Both ends of a sealed linear stage have to be closed; its body is 140 mm wide and 70 high, with 4 mm radii at the upper corners. Measured from underside and centreline, the part lies against an end block with M3 threads at ±34.5, 35 and 59 up, and against two side covers with M2 threads at ±66, 66 up, which it must keep from sliding lengthwise off their hooks. It fits under a strip clamp that overhangs the end by 3 mm, 70.1 up, and leaves open a groove in each side of the base, 7 up, 3.6 wide at the mouth, 5.8 inside and 6 deep, where nuts go in and leads come out; it bears no working load, is wiped with isopropanol, and 1,200 are needed a year.

This is a flat cover with a given outline and almost no load, so it is laser-cut from 5052-H32 sheet, then drilled, countersunk and anodised. The outline follows the body, side grooves included, and is symmetrical, so one part serves both ends.

The sheet is 3 mm thick, which brings it flush with the overhanging clamp. It also suits the screws: an M3 countersink 6.8 wide over a 3.4 hole goes (6.8 − 3.4) / 2 = 1.7 mm deep and leaves a land of 1.3. In 2 mm sheet only 0.3 would be left under the head. Countersunk heads leave nothing for a wiping cloth to catch on.

The two M2 holes sit at the centres of the 4 mm corner radii, so their 4.6 mm countersinks keep 4 − 2.3 = 1.7 mm of metal round the corner.

The part in CadQuery (millimetres):

```python
"""End plate."""

import cadquery as cq

WIDTH = 140
HEIGHT = 70
SIDE, CORNER_R, END_T = WIDTH / 2, 4, 3
SINK = {2: 4.6, 3: 6.8}
GROOVE_Z = 7
GROOVE_MOUTH = 3.6
GROOVE_W = 5.8
GROOVE_LIP = 2
GROOVE_DEEP = 6
PORT_Y, PORT_Z = SIDE - CORNER_R, HEIGHT - CORNER_R
END_YS, END_ZS = (-69 / 2, 69 / 2), (35, 59)
END_HOLES = [(y, z) for y in END_YS for z in END_ZS]
CORNER_HOLES = [(-PORT_Y, PORT_Z), (PORT_Y, PORT_Z)]

lower = [(SIDE, GROOVE_MOUTH), (SIDE - GROOVE_LIP, GROOVE_MOUTH), (SIDE - GROOVE_LIP, GROOVE_W), (SIDE - GROOVE_DEEP, GROOVE_W)]
outline = [(y, GROOVE_Z - w / 2) for y, w in lower] + [(y, GROOVE_Z + w / 2) for y, w in reversed(lower)]
groove = cq.Workplane("YZ").polyline(outline).close().extrude(END_T)

plate = (
    cq.Workplane("YZ")
    .center(0, HEIGHT / 2)
    .rect(WIDTH, HEIGHT)
    .extrude(END_T)
    .edges("|X").edges("<Z").fillet(1)
    .edges("|X").edges(">Z").fillet(CORNER_R)
    .cut(groove)
    .cut(groove.mirror("XZ"))
)

plate = (
    plate.copyWorkplane(cq.Workplane("YZ", origin=(END_T, 0, 0)))
    .pushPoints(END_HOLES)
    .cskHole(3.4, SINK[3], 90)
)
plate = (
    plate.copyWorkplane(cq.Workplane("YZ", origin=(END_T, 0, 0)))
    .pushPoints(CORNER_HOLES)
    .cskHole(2.4, SINK[2], 90)
)

result = plate
```
